A micro servo's last gear carries the control arm and turns its angle sensor. Origin: the wheel's lower face, on the axis; z up, mm.

- Pinion: 9 teeth, module 0.345, shift +0.36, pressure angle 25°, 5.8 away toward −y, z 0–3.6; ratio 24:9.
- Bearing 6 × 9 × 2 from z 3.8, fitted from above; O-ring 6 × 0.5 at about z 6.25.
- Arm: 25-tooth spline, 5.9 across, 3 long, ending at z 10.1; fixed by a 2.6 × 6 thread-forming screw.
- Sensor shaft: 1.2, entering 3.6 from below, its last 1.4 flatted to 0.95, the flat facing +y at mid-travel. No play.
- Stops: two housing faces at y −1.2, facing +y, from radius 4.58 to 5.0 and z −1.9 to 3.2; travel 90° each way.
- A hub of radius 1.6 supports it at z 0.
- Stall 0.157 N·m, with 15.7 N side pull on the arm.
- Grease, splashes. 100,000 a year.

Wheel, stop, bearing seat and spline must stay in line, so they are one moulding. PBT-GF30 carries the estimated 100 MPa at the tooth roots.

The wheel has 24 teeth over 3.6 mm. Four blind holes core it out. A tab 2.4 mm wide reaches to radius 4.9 and hangs 1.9 mm below the wheel. It meets each stop on 1.6 mm², about 21 MPa at stall.

Above a shoulder, the 5.98 mm journal has six small ribs that crush in the bearing's bore and take up the moulding's scatter. Above them it is smooth for the O-ring. The spline tapers with the draft and runs out in the journal's lead-in, so it draws straight from the mould and passes through the bearing.

The sensor's pocket is keyed to the flat, and two crush ribs press the shaft home without play. A 2.1 mm pilot from the top takes the arm's screw.

CAD program (FreeCAD, mm):

```python
"""Output gear."""

from math import acos, cos, pi, radians, sin, tan
import FreeCAD as App
import Part
from FreeCAD import Vector

DRAFT = 0.6
SEAT_PLAY = 0.15  # the crush ribs end this far below the bearing's top
SLIP = 0.01  # a seat formed on a ground core pin is this much over its part, or under it where it grips
CRUSH, CRUSH_R, CRUSH_LEAD = 0.03, 0.25, 0.4  # ribs that crush in a press fit
PRESSURE_ANGLE = 25
WHEEL_4 = (0.345, 24, -0.075, 4.5, 3.75)
ROOT_ROUND = 0.4  # height of the rounded root, in modules: one arc that runs smoothly into both flanks
FACE_1, FACE_2, FACE_3, FACE_4 = 0.75, 0.75, 1.9, 3.6
WHEEL_GAP = 0.2
GEAR_1_Z = 14.1
GEAR_2_Z = GEAR_1_Z + FACE_1 + WHEEL_GAP
GEAR_3_Z = GEAR_2_Z + FACE_2 + WHEEL_GAP
OUTPUT_Z = GEAR_3_Z + FACE_3 + WHEEL_GAP
POT_SHAFT_D = 1.2  # hardened: 520 MPa of bending at stall, with the horn pulled the worst way and no help from the bearing
BORE_CHAMFER = 0.12
SPLINE_TEETH, SPLINE_D, SPLINE_ROOT_D, SPLINE_L, SPLINE_TOP = 25, 5.9, 5.4, 3, 28.2
HORN_PILOT, HORN_PILOT_MOUTH = 2.1, 2.9
HORN_PILOT_L = 5.7
JOURNAL_D, JOURNAL_LEAD = 5.98, 0.25
TAB_W, TAB_R, TAB_H = 2.4, 4.9, 2.9  # stop tab, which runs clear of its track in the housing
TAB_DROP, TAB_INNER_R = 1.9, 3.4  # it also hangs below the wheel, for a longer face on each stop
CORING_R, CORING_D, CORING_L = 2.45, 1.3, 2.1
BEARING_BORE = 6
BEARING_W = 2
BEARING_Z = 21.9
RACE_T = 0.45
POT_KEY, POT_KEY_L, POT_REACH = 0.95, 1.4, 3.6  # over the shaft's flat, the flat's length, and the shaft's length in the output gear
KEY_CRUSH = 0.045  # of the two ribs that press the flat home: more than the moulding scatters
POT_TIP_ROOM = 0.3  # the shaft goes in as far as the shoulder of its flat, and floats in the potentiometer
SLOPE = tan(radians(DRAFT))
ORIGIN, Z_AXIS = Vector(0, 0, 0), Vector(0, 0, 1)


def revolved(points):
    """A polygon of (radius, z), revolved about the z axis."""
    corners = [Vector(r, 0, z) for r, z in points]
    face = Part.Face(Part.makePolygon(corners + corners[:1]))
    return face.revolve(ORIGIN, Z_AXIS, 360)


def toothed(toothing, first_tooth):
    """Involute spur teeth with rounded roots; first_tooth is the direction of one tooth's middle."""
    module, teeth, shift, tip, root = toothing
    pressure = radians(PRESSURE_ANGLE)
    base = module * teeth / 2 * cos(pressure)
    start = max(base, root + ROOT_ROUND * module)
    flank = [(0, 0.1, 0.3), (0.3, 0.62, 1)] if teeth < 30 else [(0, 0.45, 1)]

    def point(radius, tooth, side=0):
        """On the middle of a tooth, or on one of its flanks."""
        roll = acos(min(1, base / radius))
        half = (pi / 2 + 2 * shift * tan(pressure)) / teeth + tan(pressure) - pressure - tan(roll) + roll
        angle = radians(first_tooth + 360 * tooth / teeth) + side * half
        return Vector(radius * cos(angle), radius * sin(angle), 0)

    arcs = []
    for k in range(teeth):
        for arc in flank:
            arcs.append([point(start + f * (tip - start), k, -1) for f in arc])
        arcs.append([point(tip, k, side) for side in (-1, 0, 1)])
        for arc in reversed(flank):
            arcs.append([point(start + f * (tip - start), k, 1) for f in reversed(arc)])
        arcs.append([point(start, k, 1), point(root, k + 0.5), point(start, k + 1, -1)])
    return Part.Face(Part.Wire([Part.Arc(*points).toShape() for points in arcs]))


def crush_ribs(count, middle_r, foot_z, height, lead_up):
    """Round ribs about the z axis for a press fit; each runs out in a cone, upward or downward."""
    up = Vector(0, 0, 1 if lead_up else -1)
    foot = Vector(-middle_r, 0, foot_z)  # on -x, so that the rib's seam lies on its inner side
    rib = Part.makeCylinder(CRUSH_R, height - CRUSH_LEAD, foot, up)
    rib = rib.fuse(Part.makeCone(CRUSH_R, CRUSH_R / 2, CRUSH_LEAD, foot + up * (height - CRUSH_LEAD), up))
    return [rib.rotated(ORIGIN, Z_AXIS, 180 + (k + 0.5) * 360 / count) for k in range(count)]


def gap_toward(toothing, direction):
    return toothed(toothing, direction + 180 / toothing[1])


def spline(z, play=0):
    pitch = 360 / SPLINE_TEETH
    tooth = [(-0.4, SPLINE_ROOT_D), (-0.12, SPLINE_D), (0.12, SPLINE_D), (0.4, SPLINE_ROOT_D)]
    points = [Vector((d / 2 + play) * sin(radians((k + f) * pitch)), (d / 2 + play) * cos(radians((k + f) * pitch)), z)
              for k in range(SPLINE_TEETH, 0, -1) for f, d in reversed(tooth)]
    return Part.makePolygon(points + points[:1])


top, shoulder = SPLINE_TOP - OUTPUT_Z, BEARING_Z - OUTPUT_Z

# Wheel with its stop tab
gear = gap_toward(WHEEL_4, -90).extrude(Vector(0, 0, FACE_4))
tab_foot = Vector(0, 0, -TAB_DROP)
tab = Part.makeBox(TAB_W, TAB_R + 1, TAB_DROP + TAB_H, Vector(-TAB_W / 2, 0, -TAB_DROP))
tab = tab.common(Part.makeCylinder(TAB_R, TAB_DROP + TAB_H, tab_foot))
tab = tab.cut(Part.makeCylinder(TAB_INNER_R, TAB_DROP, tab_foot))
gear = gear.fuse(tab).removeSplitter()

# Shoulder, and the journal: ribbed in the bearing and smooth in the O-ring
journal = revolved([(0, FACE_4), (BEARING_BORE / 2 + RACE_T - 0.05, FACE_4), (BEARING_BORE / 2 + RACE_T - 0.05, shoulder), (JOURNAL_D / 2, shoulder),
                    (JOURNAL_D / 2, top - SPLINE_L - JOURNAL_LEAD), (SPLINE_D / 2 - 0.1, top - SPLINE_L), (0, top - SPLINE_L)])
gear = gear.fuse(journal).removeSplitter()
for rib in crush_ribs(6, BEARING_BORE / 2 + CRUSH - CRUSH_R, shoulder, BEARING_W - SEAT_PLAY, lead_up=True):
    gear = gear.fuse(rib)
gear = gear.removeSplitter()

# Spline: its teeth run out in the journal's lead-in, so that they draw straight out of the mould
teeth = Part.makeLoft([spline(top - SPLINE_L - JOURNAL_LEAD, JOURNAL_LEAD * SLOPE), spline(top, -SPLINE_L * SLOPE)], True, True)
gear = gear.fuse(teeth).removeSplitter()
lead_in = revolved([(SPLINE_ROOT_D / 2 - 0.05, top), (SPLINE_D / 2 + 0.05, top - 0.35), (SPLINE_D / 2 + 0.05, top)])
gear = gear.cut(lead_in)
pilot = revolved([(0, top - HORN_PILOT_L), (HORN_PILOT / 2 - HORN_PILOT_L * SLOPE, top - HORN_PILOT_L), (HORN_PILOT / 2, top - 0.55), (HORN_PILOT_MOUTH / 2, top), (0, top)])
gear = gear.cut(pilot)

# Coring of the wheel
coring = Part.makeCone(CORING_D / 2, CORING_D / 2 - 0.05, CORING_L, Vector(CORING_R, 0, 0))
for angle in (45, 135, 225, 315):
    gear = gear.cut(coring.rotated(ORIGIN, Z_AXIS, angle))

# Pocket for the potentiometer's shaft: round at its mouth, keyed above, where two ribs press the flat home
pocket_r = POT_SHAFT_D / 2 - SLIP
key_z, key_l = POT_REACH - POT_KEY_L, POT_KEY_L + POT_TIP_ROOM
pocket = Part.makeCylinder(pocket_r, POT_REACH + POT_TIP_ROOM)
pocket = pocket.cut(Part.makeBox(POT_SHAFT_D, POT_SHAFT_D, key_l, Vector(-POT_SHAFT_D / 2, POT_KEY - POT_SHAFT_D / 2, key_z)))
key_rib = Part.makeCylinder(CRUSH_R, key_l, Vector(POT_SHAFT_D / 2 - KEY_CRUSH + CRUSH_R, 0, key_z))
for angle in (210, 330):
    pocket = pocket.cut(key_rib.rotated(ORIGIN, Z_AXIS, angle))
gear = gear.cut(pocket)
gear = gear.cut(Part.makeCone(POT_SHAFT_D / 2 + BORE_CHAMFER, pocket_r, 2 * BORE_CHAMFER))

result = gear.removeSplitter()
Part.show(result)
```
